Frames must not slide out of a rack's mouth when it is tipped. This part swings across them on a vertical hinge line in one side wall. Heights are from the rack's base, distances from the hinge line.

- Hinge holes, both 3.2 mm: one opens downward at height 7, is 5.5 deep and has its mouth countersunk 90° to 4.2 mm; one opens upward at 135.5 and is 3.2 deep.
- Frames: 25 round rims of radius 114, centred 140.3 away, at heights 12.5 to 129. The part passes them, then holds them with 30 N pushing toward the hinge.
- Detent: a plastic pad under the wall, bored 11 mm round the hinge line, underside at height 3.5, with seats 0.5 deep. The part presses up and drops into one at each end of its swing.
- Parking: groove 6 wide, 3 deep in the wall's outer face, 7 outward and 22.4 back.

Keep between heights 0 and 150. A finger opens it. Wet washing; 600 a year.

One bent wire can be hinge, barrier and detent spring at once. I use 3 mm 301 stainless spring wire, which lies flush in the 3 mm parking groove and turns freely in 3.2 mm holes.

It is a long C. The arms are 24 mm: 140.3 − 114 − 24 − 1.5 leaves 0.8 mm as the upright passes the frames. In place, the arms lie at heights 2.5 and 140.5, so the lower one sits in the pad's seat and both stay inside the rack's height. The upper tip turns down to 132.3 and stands on its hole's floor. The lower tip turns up to 12.0, just under the first frame.

With level arms the wire has no preload: in a seat it touches the pad with 0 N and doesn't press up as it must. So each arm is bent 2° further inward than it sits in place, and each tip leans with its arm, to stand straight in its hole. The program draws this free shape, whose tips end at heights 12.8 and 131.5. Once fitted, the tips stay spread by 2 × 24 × tan 2° = 1.7 mm, which presses the lower arm up with about 14 N and bows the upright about 1 mm toward the hinge.

All bends have a centreline radius of 6 mm, or 1.5 diameters inside. A push of 30 N spread over the frames gives about 15 × 40 = 600 N·mm, roughly 230 MPa. The preload doesn't add to that: a mean moment of 400 N·mm over half the upright, 69 mm, turns each arm outward by up to 400 × 69 / (190,000 × 4) = 0.036 rad, or 2°, which takes the preload up. The lower arm then hardly presses into its seat, but a push toward the hinge can't swing the part. Fitting strains the wire most: the upper tip must be spread 3.2 mm more to enter its hole, 4.9 mm in all. That takes about 14 × 4.9 / 1.7 = 40 N and gives 40 × 24 = 960 N·mm, or about 360 MPa, which spring wire bears easily.

CAD program (build123d, mm):

```python
"""Wire stop."""

from build123d import *

SLOTS = 25
SLOT_PITCH = 4.8
SLOT_W = 3.8
FIRST_SHELF = 12.5
SLOTS_TOP = FIRST_SHELF + (SLOTS - 1) * SLOT_PITCH + SLOT_W
WIRE_D = 3
ARM = 24  # the upright passes seated frames by 0.8, and leaves them 1.2 of travel when locked
BEND_R = 2 * WIRE_D  # the tightest that spring wire bears
UPPER_ARM_Z = 140.5
RELIEF_Z = 7
UPPER_TIP_Z, LOWER_TIP_Z = SLOTS_TOP + 0.8, FIRST_SHELF - 0.5
PAD_T = 3.5
DETENT = 0.5
PAD_Z = RELIEF_Z - PAD_T
LOWER_ARM_Z = PAD_Z + DETENT - WIRE_D / 2
# The heights above are as fitted; the free wire is bent further
PRELOAD = 0.035  # slope of the free arms: each is bent 2 degrees further inward than it sits
SPREAD = ARM * PRELOAD  # fitting moves each tip outward by this much
LOWER_LEAN = (LOWER_TIP_Z - LOWER_ARM_Z) * PRELOAD  # the tips stay square to their arms
UPPER_LEAN = (UPPER_ARM_Z - UPPER_TIP_Z) * PRELOAD

# Drawn free; fitting levels the arms and bows the upright toward the hinge
with BuildPart() as wire:
    with BuildLine(Plane.XZ):
        FilletPolyline((-LOWER_LEAN, LOWER_TIP_Z + SPREAD), (0, LOWER_ARM_Z + SPREAD), (-ARM, LOWER_ARM_Z),
                       (-ARM, UPPER_ARM_Z), (0, UPPER_ARM_Z - SPREAD), (-UPPER_LEAN, UPPER_TIP_Z - SPREAD), radius=BEND_R)
    with BuildSketch(Plane(origin=(-LOWER_LEAN, 0, LOWER_TIP_Z + SPREAD), z_dir=(-PRELOAD, 0, 1))):
        Circle(WIRE_D / 2)
    sweep()

result = wire.part
```
